Please design the piece that keeps the belt pulley on the end of our crusher's shaft. A key carries the torque; this piece only clamps the hub along the shaft, with 20 kN in total.

Take the hub's outer end face as the datum. The hub is 272 mm outside with a 150 mm bore, and its keyway, 36 mm wide, runs out through the face, up to 83.4 mm from the axis. The shaft ends 3 mm inside the face and has two M20 threads, opposite each other, each 48 mm from the axis. The pulley's rim stands 37 mm out past the hub's face, and nothing may project beyond it, since the belt guard is close by.

The machine stands outdoors in dust, and the pulley turns at 530 rpm. It comes off only for work on the bearing. One per machine, 100 a year.

Clamping across an open bore asks for no more than a flat disc with two holes. I make it 212 mm in diameter. It bears on a 31 mm wide ring of the hub and covers the open end of the keyway, which a disc under 170 mm would not.

The shaft ends 3 mm short of the hub's face, so the bolts pull on the hub and not on the shaft's end. That bends the disc. The weakest section runs through both holes: half of the 20 kN acts about 48 mm from that line, and 10,000 x 48 / ((212 - 44) x 12² / 6) is about 120 MPa. In S355 a thickness of 12 mm therefore has ample reserve. That holds only if each bolt is tightened to no more than 0.2 x 10,000 N x 0.02 m = 40 N m: the 400 N m that is usual for an M20 of class 8.8 would pull ten times as hard, and bend the disc for good. Bolts tightened so lightly need threadlocker, and the 40 N m belongs on the assembly drawing.

The holes are 22 mm for M20. Disc and bolt heads together stand 24.5 mm out, inside the 37 mm that the rim allows. Laser cutting makes outline and holes in one go, and paint keeps off the rust.

The part in build123d (millimetres):

```python
"""End plate."""

from math import cos, radians, sin
from build123d import *

CLEAR = {5: 5.5, 12: 13.5, 16: 18, 20: 22, 24: 26, 36: 37, 48: 52}
END_PLATE = (212, 12)
END_BOLT_R = 48
END_BOLT_ANGLE = 20


def step(point, angle, ahead, left=0.0):
    """The point so far ahead of another at an angle, and so far to the left."""
    c, s = cos(radians(angle)), sin(radians(angle))
    return (point[0] + ahead * c - left * s, point[1] + ahead * s + left * c)


def drilled(places, d):
    return [(*p, d) for p in places]


END_BOLTS = [step((0, 0), END_BOLT_ANGLE + a, END_BOLT_R) for a in (0, 180)]


def outline(corners):
    """A face through corners (u, v) or (u, v, radius)."""
    points = [c[:2] for c in corners]
    if sum(a[0] * b[1] - b[0] * a[1] for a, b in zip(points, points[1:] + points[:1])) < 0:
        points.reverse()
    with BuildSketch() as face:
        Polygon(*points, align=None)
        for u, v, *radius in corners:
            if any(radius):
                fillet(face.vertices().sort_by_distance((u, v, 0))[0], radius[0])
    return face.sketch


def plate(shape, thickness, holes=(), windows=()):
    """A flat plate on z = 0, with round holes (u, v, d) and windows."""
    face = outline(shape) if isinstance(shape, list) else shape
    openings = [outline(w) for w in windows]
    with BuildPart() as piece:
        with BuildSketch():
            add(face)
            for opening in openings:
                add(opening, mode=Mode.SUBTRACT)
            for u, v, d in holes:
                with Locations((u, v)):
                    Circle(d / 2, mode=Mode.SUBTRACT)
        extrude(amount=thickness)
    return piece.part


def disc(d, thickness, bore=0, holes=()):
    with BuildSketch() as face:
        Circle(d / 2)
    return plate(face.sketch, thickness, [*holes, *([(0, 0, bore)] if bore else [])])


result = disc(*END_PLATE, holes=drilled(END_BOLTS, CLEAR[20]))
```
